The switchgear of a cutting machine is wired on the bench and then goes into its cabinet in one piece, through a side opening 540 wide and 890 high. We need the mounting plate. Measured from the opening's lower left corner, four M8 bosses wait inside at 23 and 517 across, and 110 and 840 up. The plate carries three DIN rails, 520 long with M4 fixings 500 apart, whose devices are up to 125 high. It also carries three servo drives, 60 x 170, each on two M4 screws 188 apart, and a circuit board on M3 standoffs, 140 x 70 apart. All this weighs about 11 kg. The backs of the screws can't be reached once it is in. The plate must be earthed and make good contact with what is mounted on it. Yearly need: 60.

The opening sets the size. At 530 x 850 the plate passes straight in with 5 mm on each side, already wired, and its four 9 mm holes drop onto the M8 bosses.

It is flat S235 sheet, 3.04 thick, laser-cut. The thickness is there for the threads: rails, drives and standoffs screw into the plate from the front, and M4 gets four turns, enough for drives of 1 to 2 kg. No nuts are needed behind. The plate weighs 10.8 kg, so with its devices two people can lift it in.

The drives and the board share the top row, and the three rails lie below, 200 and 140 apart. The taller devices belong on the upper rail.

Zinc plating, not paint, keeps the whole face conductive, so rails and drives are earthed through their screws. One 5.5 hole near the bottom takes the earth stud.

CAD program (build123d, mm):

```python
"""Control panel, drawn from behind: rails, drives and board go on the face at z = 0.

Seen from that face, x runs to the left and y up, and the opening's lower left corner lies at x = 355, y = 450.
"""

from build123d import *

UP = (0, 0, 1)
ON_BASE = (Align.CENTER, Align.CENTER, Align.MIN)
SIDES = (-1, 1)


def grid(xs, ys, *rest):
    return [(x, y, *rest) for x in xs for y in ys]


def both(*values):
    return sorted(s * v for v in values for s in SIDES)


def row(count, pitch, middle=0):
    return [middle + (k - (count - 1) / 2) * pitch for k in range(count)]


T3 = 3.04
CLEAR = {3: 3.4, 4: 4.5, 5: 5.5, 6: 6.6, 8: 9, 10: 11, 12: 13.5, 16: 17.5, 20: 22}
PANEL = (-180, 350, 480, 1330)
PANEL_BOLTS = grid((-162, 332), (560, 1290))
PANEL_EARTH = (PANEL[1] - 50, PANEL[2] + 30)
DIN_Y = 85
DIN_ZS = (1030, 830, 690)
DIN_BOLTS = both(250)
DRIVE_SIZE, DRIVE_AT = (60, 170, 160), grid(row(3, 85, -25), [1220])
PCB_AT = (210, 1220)
PCB_BOLTS = grid(both(70), both(35))
EAR = 9


def at(origin, z=UP, x=None):
    return Plane(origin, x_dir=x, z_dir=z).location


def moved(points, dx=0, dy=0):
    return [(x + dx, y + dy) for x, y in points]


def ears(size):
    return [(0, s * (size[1] / 2 + EAR)) for s in SIDES]


def panel(x0, x1, y0, y1, r=0, plane=Plane.XY):
    with BuildSketch(plane) as shape:
        with Locations(((x0 + x1) / 2, (y0 + y1) / 2)):
            RectangleRounded(x1 - x0, y1 - y0, r) if r else Rectangle(x1 - x0, y1 - y0)
    return shape.sketch


def boss(spots, d, height, way=UP, mode=Mode.ADD):
    with Locations(*[at(p, way) for p in spots]):
        Cylinder(d / 2, height, align=ON_BASE, mode=mode)


def drill(spots, d, depth, way=UP):
    boss(spots, d, depth, way, Mode.SUBTRACT)


with BuildPart() as plate:
    extrude(panel(*PANEL, 6), amount=T3)
    drill(PANEL_BOLTS, CLEAR[8], T3)
    drill(grid([DIN_Y + y for y in DIN_BOLTS], DIN_ZS) + [p for spot in DRIVE_AT for p in moved(ears(DRIVE_SIZE), *spot)], 4, T3)
    drill(moved(PCB_BOLTS, *PCB_AT), 3, T3)
    drill([PANEL_EARTH], CLEAR[5], T3)

result = plate.part
```
